A robot's wrist swings ±120° between two cheeks. On one side a reducer drives and locates it; on the other it needs a journal, which you design. Two motor leads, 2.6 and 3.8 mm thick, must come out through it.

Measure outward from the seat in the wrist. The seat is a recess 46 mm across and 3 mm deep, with four M3 threads on a 39 mm circle, an O-ring lying just outside a 30 mm lead passage, and only 2 mm between the wrist's side and the cheek. The ball bearing has a 30 mm bore and lies from 10 to 17 mm out. A lip seal for a 30 mm shaft runs from 5.5 to 9.5 mm. The leads are gripped by a split rubber grommet, 24 mm across and 5 mm thick, pushed in from outside.

The bearing must be free to slide on your part. Radial load is up to 300 N. Coolant mist reaches the seal. Quantity: 1,000 a year.

A lip seal and a bearing both run here, so the journal wants steel and a fine turned surface. C45, blackened, is turned with pilot, journal and bore in one chucking, which keeps all three on one axis.

The flange is 3 mm thick and fills the recess, so it ends flush with the wrist and leaves the 2 mm gap to the low screw heads. It also closes on the O-ring. The journal is 30 mm less 0.02 and runs to 18 mm, 1 mm past the bearing. The small play lets the inner ring float, because the reducer on the other side already locates the wrist.

The bore is 24 mm from the outer end and steps down to 22 mm for the last 2 mm. The grommet stops against that step. The wall left is 3 mm: 300 N acting 10.5 mm from the flange gives 300 × 10.5 / 1,565 = 2 MPa. The outer edge of the bore is bevelled, to lead the grommet in.

The part in OpenSCAD (millimetres):

```openscad
// Trunnion.

$fn = 96;

eps = 0.01;
PLAY = 0.02;
TRUNNION = [46, 3, 30, 39, 22];  // flange, thick, the way under it, screw circle, bore
GROMMET = [24, 5, 2];            // across, thick, its seat
BEARING = [30, 42, 7];
BEARING_FACE = 37;
WRIST_SIDE = 60;
CLEAR = 3.4;                     // M3 screws
TRUNNION_SEAT = TRUNNION[1] - WRIST_SIDE / 2;

thick = TRUNNION[1];
bore = TRUNNION[4];
grommet = GROMMET[0];
seat = GROMMET[2];
pilot = (TRUNNION[0] - PLAY) / 2;
journal = (BEARING[0] - PLAY) / 2;
end = BEARING_FACE + BEARING[2] + 1 + TRUNNION_SEAT;

// Half the section (r, z) of the turned piece.
outside = [
    [pilot - 0.4, 0], [pilot, 0.4], [pilot, thick],
    [journal, thick], [journal, end - 1], [journal - 0.5, end]
];
inside = [
    [grommet / 2 + 1, end], [grommet / 2, end - 1], [grommet / 2, seat],
    [bore / 2, seat], [bore / 2, 0.5], [bore / 2 + 0.5, 0]
];

module ring(circle, count, start = 0) {
    for (k = [0 : count - 1])
        rotate([0, 0, start + 360 * k / count])
            translate([circle / 2, 0, 0])
                children();
}

module screws() {
    ring(TRUNNION[3], 4, 45)
        translate([0, 0, -eps])
            cylinder(d = CLEAR, h = thick + 1 + eps);
}

// The bearing's inner ring floats on it: the reducer's bearing locates the wrist.
module trunnion() {
    difference() {
        rotate_extrude()
            polygon(concat(outside, inside));
        screws();
    }
}

trunnion();
```
